This is the body that holds a robot wrist's gear case above a bench and houses its motors and electrics. 100 a year. Heights are from the bench.
- The gear case is 88 mm across and rests at 120 mm. Below that it has a spigot 83.7 mm across and 8 mm long, with three M3 side threads at 115 mm, 120° apart.
- Three warm motors, 22 mm across, hang from 112 down to 32 mm, their axes 29 mm from the centre.
- A 4 mm floor plate enters from below: an 83.4 mm disc with three ears 8 mm wide, each with a 2.5 mm plastics screw at 46 mm radius. It brings a power inlet 29.4 mm wide and 17 mm high, whose mouth lies 46 mm from the centre.
- A snap-in rocker switch needs a flat with a 13 × 19.2 mm cut-out.
- Peak motor torque about the upright axis: 9.3 N m.
- Four M5 bench bolts; foot within 130 mm. Indoor use.

The motors reach 40 mm from the centre, so an 84 mm bore clears them, and it also takes the case's spigot. With 2 mm of wall the outside is flush with the 88 mm case. Strength hardly matters: 9.3 N m gives 9,300 / (2π × 43² × 2) = 0.4 MPa of shear. That allows a print in PETG, which stands warm motors better than PLA and needs no tool for 100 a year.

It is printed standing on its foot, with supports in the openings. The foot is 114 mm across and 4 mm thick. Its bolt holes lie on a 101 mm circle, where the heads of M5 cap screws just clear the body. Thirty slots, 2.5 × 14 mm on two sides, let the heat out.

A round wall gives a snap-in switch no seat, so the back has a flat panel 44.5 mm from the centre. The inlet rises through a notch below it and stands 1.5 mm proud, so fingers can grip its plug. Three bosses on the foot, against the outside of the wall, take the floor's screws.

CAD program (CadQuery, mm):

```python
"""Stand. On the bench at z = 0; switch and inlet are on its back."""

from math import cos, radians, sin
import cadquery as cq

TAP_PILOT = 2
BOARD_T = 1.6
EDGE = 0.5
M3_FREE = 3.4
CASE_D = 88
CASE_FLOOR_T = 6
MOTOR_L = 50 + 30
CASE_SCREWS = (90, 210, 330)
CASE_STEP = 8
STAND_H, STAND_WALL, STAND_FOOT_D, STAND_FLOOR, STAND_BOLT_PCD = MOTOR_L + 32, 2, 114, 4, 101
FLOOR_SCREWS, FLOOR_PCD, FLOOR_EAR_W, FLOOR_PLAY, FLOOR_BOSS_H = (30, 150, 270), 92, 8, 0.3, 12
VENT_W, VENT_H, VENT_STEP, VENT_LEVELS = 2.5, 14, 8, (21, 53, 85)
PANEL_Y, PANEL_W, SWITCH_Z, SWITCH_CUT = 44.5, 36, 44, (19.2, 13)  # the switch stands upright
POWER_BOARD_EDGE = PANEL_Y + 1.5
POWER_BOARD_Z = 8
INLET_W = 29.4
INLET_H = 7.3


def polar(r, angle, about=(0, 0)):
    return about[0] + r * cos(radians(angle)), about[1] + r * sin(radians(angle))


def at_y(y):
    """A workplane across Y, with X and Z as its axes; it faces -Y, the stand's front."""
    return cq.Workplane("XZ", origin=(0, y, 0))


def turn_profile(points):
    """Revolves (r, z) about Z."""
    return cq.Workplane("XZ").polyline(points).close().revolve(360, (0, 0, 0), (0, 1, 0))


def radial(angle, r, z):
    """A plane at that place whose Z points away from the wrist's axis."""
    return cq.Plane(origin=(*polar(r, angle), z), xDir=(*polar(1, angle + 90), 0), normal=(*polar(1, angle), 0))


STAND_BORE = CASE_D - 2 * STAND_WALL
STAND_SCREW_Z = CASE_FLOOR_T / 2


def floor_outline(grow=0.0):
    """A disc with three ears, and a tongue under the inlet."""
    plan = cq.Sketch().circle(STAND_BORE / 2 - FLOOR_PLAY + grow)
    for angle in FLOOR_SCREWS:
        plan = plan.push([polar(FLOOR_PCD / 4, angle)]).slot(FLOOR_PCD / 2, FLOOR_EAR_W + 2 * grow, angle)
    tongue = POWER_BOARD_EDGE + grow
    return plan.push([(0, tongue / 2)]).rect(INLET_W + 2 * grow, tongue).reset().clean()


r, bore, board_top = CASE_D / 2, STAND_BORE / 2, POWER_BOARD_Z + BOARD_T
stand = turn_profile([(0, 0), (STAND_FOOT_D / 2 - EDGE, 0), (STAND_FOOT_D / 2, EDGE), (STAND_FOOT_D / 2, STAND_FLOOR - 1), (STAND_FOOT_D / 2 - 1, STAND_FLOOR), (r + 2, STAND_FLOOR), (r, STAND_FLOOR + 2),
                      (r, STAND_H + CASE_STEP), (0, STAND_H + CASE_STEP)])
stand = stand.union(  # flat panel
    cq.Workplane("YZ")
    .polyline([(0, 0), (PANEL_Y, 0), (PANEL_Y, SWITCH_Z + 12), (PANEL_Y - 8, SWITCH_Z + 20), (0, SWITCH_Z + 20)])
    .close()
    .extrude(PANEL_W / 2, both=True)
)
floor_screws = cq.Workplane("XY").pushPoints([polar(FLOOR_PCD / 2, angle) for angle in FLOOR_SCREWS])
stand = stand.union(floor_screws.circle(FLOOR_EAR_W / 2 + 2.5).extrude(FLOOR_BOSS_H))
stand = stand.cut(floor_screws.circle(TAP_PILOT / 2).extrude(FLOOR_BOSS_H - 1))
stand = stand.cut(cq.Workplane("XY").placeSketch(floor_outline(FLOOR_PLAY - 0.05)).extrude(STAND_FLOOR))
stand = stand.cut(cq.Workplane("XY").circle(bore).extrude(2 * STAND_H))
for side in (0, 180):  # vents
    for k in range(-2, 3):
        for z in VENT_LEVELS:
            stand = stand.cut(cq.Workplane(radial(side + k * VENT_STEP, r, z)).box(VENT_W, VENT_H, 4 * STAND_WALL))
for angle in CASE_SCREWS:
    screw = cq.Workplane(radial(angle + 30, r, STAND_H + STAND_SCREW_Z))
    stand = stand.cut(screw.circle(M3_FREE / 2).extrude(-2 * STAND_WALL))
stand = stand.cut(at_y(PANEL_Y).center(0, SWITCH_Z).rect(SWITCH_CUT[1], SWITCH_CUT[0]).extrude(9))
stand = stand.cut(  # the inlet comes up this notch with the floor
    cq.Workplane("XY").box(INLET_W + 2 * FLOOR_PLAY, POWER_BOARD_EDGE + FLOOR_PLAY, board_top + INLET_H + 1.5, centered=(True, False, False))
)
stand = stand.cut(  # M5 bench bolts
    cq.Workplane("XY").polarArray(STAND_BOLT_PCD / 2, 45, 360, 4).circle(2.75).extrude(STAND_FLOOR)
)

result = stand
```
